Background: the owner fills a small water tank through a short neck and closes it by hand.

- Neck: 6 mm bore with a 0.3 mm chamfer, 8.4 mm outside, ending flush with the housing. A slot 9 mm wide surrounds it and should be covered; at the back it runs out, at its full width, into a 0.4 mm joint of the housing, 4.2 mm from the neck's middle. At the front the housing's edge lies 7.3 mm from the neck's middle, and the housing slopes down beyond it.
- Air must follow as the water is sprayed away, or the spray stops.
- The tank may stand so that up to 95 mm of water lies above the neck.
- It is pulled out with a fingernail, often with wet hands, hundreds of times.
- It should stand no more than 2 mm above the housing.
- Sunlight, detergent, frost.
- 60,000 a year.

Silicone stays soft in frost and sun and seals without a thread. The stem is 6.4 mm across for the 6 mm neck and 4.5 mm long, with a tapered tip to find the hole. It is hollow, so it gives way easily and comes out by hand.

The cap is 13 mm across and 1.4 mm thick. It covers the whole slot: the two corners at the joint lie 6.2 mm from the middle, and the cap ends at 6.5 mm, still 0.8 mm inside the housing's front edge. A cap of 11.2 mm would span the slot's 9 mm width, but end at 5.6 mm and leave those corners bare. A tab toward the front reaches 9 mm from the middle, 1.7 mm past the housing's edge, so that a fingernail gets under it.

Air enters through a 0.4 mm pinhole at the end of the hollow. Surface tension there holds back 4 x 0.072 / 0.0004 = 720 Pa, about 73 mm of clean water. With 95 mm above it, or with detergent, a drop may weep until the falling pressure in the tank balances the rest. A smaller hole would weep less but clog sooner.

The part is pressed in a mould whose core also forms the pinhole.

The part in CadQuery (millimetres):

```python
"""Filler plug. Its stem is a little fuller than the neck; the tab is for a fingernail, and the pinhole lets air follow the sprayed water."""

import cadquery as cq

FILLER_D = 6
BREATHER_D = 0.4

r = FILLER_D / 2

# The cap covers the slot's corners, 6.2 from the middle
plug = (
    cq.Workplane("XZ")
    .polyline([
        (BREATHER_D / 2, 1.4), (BREATHER_D / 2, 0.9), (r - 1.3, 0),
        (r - 1.2, -4.5), (r - 0.3, -4.5), (r + 0.2, -3.8), (r + 0.2, 0),
        (6.5, 0), (6.5, 1), (6.1, 1.4),
    ])
    .close()
    .revolve(360, (0, 0), (0, 1))
)
tab = cq.Workplane("XY").center(0, -6).rect(5, 6).extrude(1.2).edges("|Z").fillet(2)

result = plug.union(tab)
```
